This cover closes the underside of a waterproof servo, 20,000 a year, against an aluminium case of 40 × 20 mm. Taking the servo's bottom face and centre as datum, the case's end face is at 5.4 mm, with a 38.38 × 18.38 mm recess that is widened to 39.3 × 19.3 mm in its first 1 mm for a 0.7 mm seal cord; a circuit board must be carried at 7.2 mm, and a 17 mm motor, 8.9 mm off centre, reaches down to 2.6 mm, with an 11 mm cap down to 1.0 mm. Four screws with 3.5 mm heads, 1.5 mm shanks and 1.8 mm threads enter from below on 35 × 15 mm, each with a 0.6 mm cord ring, and a flat lead of three 1.3 mm cores leaves at the end away from the motor, 3 mm up, through a rubber grommet.

Glass-filled nylon, injection moulded, forms the seats, posts and spigot in one shot. The floor is 1.2 mm, with a 0.35 mm recess that leaves 0.15 mm under the motor's cap.

A closed spigot, 38.3 × 18.3 mm, gives the seal cord an unbroken inner wall. Beside the motor it thins to 0.55 mm, so the legs that rise from it to carry the board are left out there.

The lead's window, 5 × 2.6 mm, is closed all round and ends at 4.3 mm, below the joint, so the grommet and the case seal never meet. It costs one slide in the mould. A shelf 2.5 mm long supports the grommet outside.

Each screw head sinks into a 1.7 mm well. Above it a 2.4 mm seat leaves 0.45 mm round the shank, which squeezes the 0.6 mm ring by 25% however tight the screw is.

The model, in build123d:

```python
"""Bottom cover."""

from build123d import *

LENGTH, WIDTH, CORNER = 40, 20, 1.5
Z_CASE = 5.4
FLOOR = 1.2
DRAFT = 1
EDGE, LEAD_IN, PRESS = 0.1, 0.3, 0.02
FOOT_R = 0.2
OUTPUT_X = -10
GATE_D = 1.4
DIMPLE_D, DIMPLE_DEPTH = 2.6, 0.3
SPIGOT_L = 38.3
SPIGOT_W = 18.3
SPIGOT_R = 1.65
SPIGOT_H = 1.1
ROOM_L = 36
ROOM_W = 16
MOTOR_ROOM_D = 17.2
LEG_GAP = 6  # the legs on the spigot part by this much beside the motor and at both ends
CAP_ROOM_D, CAP_ROOM_DEPTH = 11.6, 0.35
SCREW_X, SCREW_Y = 35, 15
SCREW_WELL_D, SCREW_WELL_DEPTH = 3.7, 1.7
SCREW_CLEAR = 2.2
COVER_CLEAR = 1.9
POST_D, POST_FOOT_D, POST_FOOT_H = 3.6, 5.4, 2.4
SCREW_RING_SEAT_D = 2.4
SCREW_RING_SEAT_DEPTH = 0.8
CENTRE_X = OUTPUT_X + 10.3
MOTOR_X = CENTRE_X + 8.6
Z_BOARD = 7.2
Z_LEAD = 3
SHELF_L, SHELF_W, SHELF_TIP_W, SHELF_T, SHELF_RISE = 2.5, 6, 5.6, 1, 0.3
WINDOW_W = 5
WINDOW_H = 2.6
WINDOW_R = 0.8
END_WALL = (LENGTH - ROOM_L) / 2
UP = (Align.CENTER, Align.CENTER, Align.MIN)
DOWN = (Align.CENTER, Align.CENTER, Align.MAX)
SCREW_PLACES = [(sx * SCREW_X / 2, sy * SCREW_Y / 2) for sx in (-1, 1) for sy in (-1, 1)]


def case_outline(inset=0.0, z=0.0):
    """The body's bevelled rectangle, set in all round."""
    with BuildSketch(Plane.XY.offset(z)) as outline:
        Rectangle(LENGTH - 2 * inset, WIDTH - 2 * inset)
        chamfer(outline.vertices(), CORNER - inset * (2 - 2 ** 0.5))
    return outline.sketch


def spigot_outline(grow=0.0, z=0.0):
    """Outside of the covers' spigots; grown, it is the case's recess or the gasket's rebate."""
    with BuildSketch(Plane.XY.offset(z)) as outline:
        RectangleRounded(SPIGOT_L + 2 * grow, SPIGOT_W + 2 * grow, SPIGOT_R + grow)
    return outline.sketch


def room_outline(start_x, round_x, round_d, z):
    """The room in a cover: a rectangle from start_x on and a circle at round_x, less the screw posts."""
    with BuildSketch(Plane.XY.offset(z)) as room:
        with Locations((start_x, 0)):
            Rectangle(ROOM_L / 2 - start_x, ROOM_W, align=(Align.MIN, Align.CENTER))
        with Locations((round_x, 0)):
            Circle(round_d / 2)
        with Locations(SCREW_PLACES):
            Circle(POST_D / 2, mode=Mode.SUBTRACT)
    return room.sketch


def screw_notches(play=0.0):
    """Room for the four case screws at the corners, which the legs leave free."""
    with BuildSketch() as notches:
        with GridLocations(LENGTH, WIDTH, 2, 2):
            RectangleRounded(LENGTH - SCREW_X + SCREW_CLEAR + 2 * play, WIDTH - SCREW_Y + SCREW_CLEAR + 2 * play, SCREW_CLEAR / 2)
    return notches.sketch


def leg_outlines(round_x, z):
    """The legs on a cover's spigot, which part at the screws, at the ends and beside the round part of its room."""
    with BuildSketch(Plane.XY.offset(z)) as legs:
        add(spigot_outline())
        add(screw_notches(), mode=Mode.SUBTRACT)
        Rectangle(ROOM_L, ROOM_W, mode=Mode.SUBTRACT)
        Rectangle(LENGTH, LEG_GAP, mode=Mode.SUBTRACT)
        with Locations((round_x, 0)):
            Rectangle(LEG_GAP, WIDTH, mode=Mode.SUBTRACT)
    return legs.sketch


def outer_edges(edges):
    """Those that lie in the spigot's outer faces."""
    return [edge for edge in edges if abs(edge.center().X) > SPIGOT_L / 2 - PRESS or abs(edge.center().Y) > SPIGOT_W / 2 - PRESS]


def window_outline(x, grow=0.0):
    """The lead's window in the bottom cover, about the lead's axis; grown, it is the window's flared mouth."""
    with BuildSketch(Plane.YZ.offset(x)) as window:
        RectangleRounded(WINDOW_W + 2 * grow, WINDOW_H + 2 * grow, WINDOW_R + grow)
    return window.sketch


def lead_window():
    with BuildPart() as window:
        extrude(window_outline(0), amount=END_WALL + EDGE)
        extrude(window_outline(0, LEAD_IN), amount=LEAD_IN, taper=45)
    return window.part


end, legs = -LENGTH / 2, Z_CASE + SPIGOT_H
with BuildPart() as cover:
    extrude(case_outline(z=Z_CASE), amount=-Z_CASE, taper=DRAFT / 2)
    fillet(cover.edges().group_by(Axis.Z)[0], FOOT_R)
    # Shelf under the lead; its underside rises toward the tip
    with BuildSketch(Plane.XY.offset(SHELF_T)) as shelf:
        Polygon((end + CORNER, SHELF_W / 2), (end, SHELF_W / 2), (end - SHELF_L, SHELF_TIP_W / 2), (end - SHELF_L, -SHELF_TIP_W / 2), (end, -SHELF_W / 2), (end + CORNER, -SHELF_W / 2), align=None)
        fillet(shelf.vertices().group_by(Axis.X)[0], 3 * EDGE)
    extrude(amount=-SHELF_T, taper=DRAFT)
    with BuildSketch(Plane.XZ):
        Polygon((end, 0), (end - SHELF_L, SHELF_RISE), (end - SHELF_L, 0), align=None)
    extrude(amount=SHELF_W, both=True, mode=Mode.SUBTRACT)
    # Spigot, room, the legs that carry the board, and the posts' feet over the screw wells
    extrude(spigot_outline(z=Z_CASE), amount=SPIGOT_H)
    extrude(room_outline(-ROOM_L / 2, MOTOR_X, MOTOR_ROOM_D, legs), amount=FLOOR - legs, taper=DRAFT / 2, mode=Mode.SUBTRACT)
    extrude(leg_outlines(MOTOR_X, legs), amount=Z_BOARD - legs, dir=(0, 0, 1))
    chamfer(outer_edges(cover.edges().group_by(Axis.Z)[-1]), 2 * EDGE)
    with BuildSketch(Plane.XY.offset(FLOOR)):
        with Locations(SCREW_PLACES):
            Circle(POST_FOOT_D / 2)
        add(spigot_outline(), mode=Mode.INTERSECT)
    extrude(amount=POST_FOOT_H, taper=DRAFT)
    with Locations((MOTOR_X, 0, FLOOR)):
        Cone(CAP_ROOM_D / 2, CAP_ROOM_D / 2 + CAP_ROOM_DEPTH, CAP_ROOM_DEPTH, align=DOWN, mode=Mode.SUBTRACT)
    # Closed window for the grommet, under the gasket's joint
    with Locations((end, 0, Z_LEAD)):
        add(lead_window(), mode=Mode.SUBTRACT)
    # Screw wells, each with a seat for its O-ring
    with Locations(SCREW_PLACES):
        Cylinder(SCREW_WELL_D / 2, SCREW_WELL_DEPTH, align=UP, mode=Mode.SUBTRACT)
        Cylinder(SCREW_RING_SEAT_D / 2, SCREW_WELL_DEPTH + SCREW_RING_SEAT_DEPTH, align=UP, mode=Mode.SUBTRACT)
        Cylinder(COVER_CLEAR / 2, Z_BOARD, align=UP, mode=Mode.SUBTRACT)
    # Gate dimple with the gate's pip
    Cone(DIMPLE_D / 2, GATE_D / 2, DIMPLE_DEPTH, align=UP, mode=Mode.SUBTRACT)
    Cone(GATE_D / 2 - 2 * EDGE, GATE_D / 2 - EDGE, DIMPLE_DEPTH, align=UP)

result = cover.part
```
